A folding hand crank moves a circuit breaker in its cradle and is stowed, straightened, in the front panel. This part is the half that the hand holds. Distances are from the knuckle pin's axis, towards the operator when stowed.

- The other half ends in a tongue 5 mm thick and 14 mm high, which reaches 7 mm past the axis. Its 14 mm round shoulder starts 7.2 mm on the other side. One corner of the tongue's end is rounded, and keeps within 7.07 mm of the axis as the crank folds. The opposite corner is square, and must stop the crank when it is straight.
- The knuckle pin is 4 mm in diameter and 12 mm long, and must not turn in this part.
- The crank folds through 90°. In use this part is the lever: an estimated 6 N m, with no more than 80 N from the hand.
- Stowed, it passes a 14.5 mm hole in a steel sheet whose front is at 75 mm, and must stop there.
- The panel's face is at 94 mm, with a 20 mm opening and a finger hollow round it. Nothing may stand out.
- Yearly need: 3,000.

A round bar suits a crank that is pushed into a round hole, so the grip is turned from free-cutting steel. The slot is then milled, the pin hole reamed and the part zinc-plated.

The body is 14 mm in diameter, to pass the 14.5 mm hole. From 75 mm outward it thickens to 16 mm, and this shoulder stops the crank on the sheet. The head ends at 92 mm, 2 mm behind the panel's face, where fingers reach it in the hollow. The hand pushes about 84 mm from the knuckle: 6 N m / 0.084 m = 71 N.

The knuckle end is a fork. Its slot is 5.2 mm wide for the 5 mm tongue, with its floor at 7.1 mm, just behind the tongue's end. The tongue is 0.1 mm from this floor when the crank is straight or fully folded, and its rounded corner comes no closer in between, so the slot must not be milled shallower; the square corner meets the floor and stops the crank straight. The fork's tip is rounded and ends 6.8 mm past the pin, so the other half's shoulder can swing round it.

The pin hole is reamed 0.02 mm under size to hold the pin. At 12 mm long the pin stays below the surface of the 14 mm body.

The model, in FreeCAD:

```python
"""Crank grip. The origin is on the knuckle pin's axis, and the operator is towards -Y."""

import math
import FreeCAD as App
import Part
from FreeCAD import Vector

PRESS = 0.02  # holes of pressed dowels are reamed so much under size
MEMBER_Y = 9
KNUCKLE_Y = 84
CRANK_D = 14


def spun(y, radius):
    """A profile point at a place along the Y axis and a radius from it."""
    return Vector(0, y, radius)


half, nose, neck = CRANK_D / 2, -8 - KNUCKLE_Y, MEMBER_Y - KNUCKLE_Y
tip, r = half - 0.2, half - 0.3

# The outline runs from the end of the tip's rounding back to its start
outline = Part.makePolygon([
    spun(tip, half - r),
    spun(tip, 0),
    spun(nose, 0),
    spun(nose, 7),
    spun(nose + 1, 8),
    spun(neck, 8),
    spun(neck, half),
    spun(tip - r, half),
])
middle = spun(tip - r + r * math.sqrt(0.5), half - r + r * math.sqrt(0.5))
rounding = Part.Arc(spun(tip - r, half), middle, spun(tip, half - r)).toShape()
profile = Part.Face(Part.Wire(outline.Edges + [rounding]))
grip = profile.revolve(Vector(0, 0, 0), Vector(0, 1, 0), 360)

slot = Part.makeBox(5.2, 2 * half + 0.1, 2 * CRANK_D, Vector(-2.6, -half - 0.1, -CRANK_D))
hole = Part.makeCylinder((4 - PRESS) / 2, 2 * CRANK_D, Vector(-CRANK_D, 0, 0), Vector(1, 0, 0))

result = grip.cut(slot).cut(hole)
Part.show(result)
```
